- Carries a loose tray of 96 capped 0.2 ml tubes round the block of a PCR cycler, and lifts out with it.
- Heights are from the deck it stands on; everything is centred on the block.
- Block: 106.5 x 70.5 mm, corners of 3 mm radius, top at 11 mm. It centres the frame.
- Tray: 120.1 x 77.9 mm, 1.5 mm thick, underside at 12 mm. It lifts out upwards.
- Footprint of an SBS plate, 127.76 x 85.48 mm, to suit plate holders.
- The lid's pocket closes round it, 132.5 x 91.5 mm.
- Set for plates, the lid's heater (126 x 84 mm, 105 °C) comes down to 13 mm and yields upwards by 4.5 mm, with up to 85 N. An empty frame left inside must survive that.
- Block up to 99 °C; wiped with 70% ethanol.
- 1,500 a year.

The frame needs a wide foot, a narrower rim and a shelf inside, so I mould it in one piece. It is PC because that stays stiff at 105 °C, where ABS would soften.

The foot measures 127.8 x 85.5 mm at the deck, the SBS footprint, and is 6.1 mm high. Walls are about 1.5 mm, with half a degree of draft.

A 2 mm shelf carries the tray at 12 mm. Its opening, 107.7 x 71.7 mm, leaves 0.6 mm a side round the block. The shelf's underside is at 10 mm, so its edge overlaps the block's top by 1 mm and centres the frame. The recess above it gives the tray about 0.4 mm a side.

The rim ends at 16 mm. That holds the tray's edge, yet stays under 13 + 4.5 = 17.5 mm, where the heater stops yielding. An empty frame then takes about 73 N on 590 mm² of rim, or 0.12 MPa.

The model, in build123d:

```python
"""Tray frame."""

from math import radians, tan
from build123d import *

BLOCK_L = 106.5
BLOCK_W = 70.5
BLOCK_R = 3
SBS_L, SBS_W, SBS_FLANGE, RACK_H, RACK_WALL = 127.76, 85.48, 6.1, 16, 1.5  # SBS plate
RACK_L = 124
RACK_W = 81.8
TRAY_Z = 12


def lean(height, angle):
    return abs(height) * tan(radians(angle))


def rib(length, width, root, end, draft=0.5, r=0):
    """A drafted rib or pocket along z, length x width at its free end."""
    with BuildPart() as part:
        for z, more in ((root, lean(end - root, draft)), (end, 0)):
            with BuildSketch(Plane.XY.offset(z)):
                RectangleRounded(length + 2 * more, width + 2 * more, r + more) if r else Rectangle(length + 2 * more, width + 2 * more)
        loft(ruled=True)
    return part.part


def tray_frame_room():
    with BuildPart() as room:
        add(rib(SBS_L - 2 * RACK_WALL - 0.1, SBS_W - 2 * RACK_WALL - 0.1, 0, SBS_FLANGE - RACK_WALL, r=1.5))
        add(rib(RACK_L - 2 * RACK_WALL, RACK_W - 2 * RACK_WALL, 0, TRAY_Z - 2, r=0.8))
    return room.part


with BuildPart() as frame:
    add(rib(SBS_L - 0.1, SBS_W - 0.1, 0, SBS_FLANGE, r=3))
    add(rib(RACK_L - 0.2, RACK_W - 0.2, SBS_FLANGE, RACK_H, r=2))
    add(tray_frame_room(), mode=Mode.SUBTRACT)
    add(rib(RACK_L - 2 * RACK_WALL - 0.2, RACK_W - 2 * RACK_WALL - 0.2, RACK_H, TRAY_Z, r=0.6), mode=Mode.SUBTRACT)
    add(rib(BLOCK_L + 1.2, BLOCK_W + 1.2, TRAY_Z, TRAY_Z - 2, r=BLOCK_R), mode=Mode.SUBTRACT)

result = frame.part
```
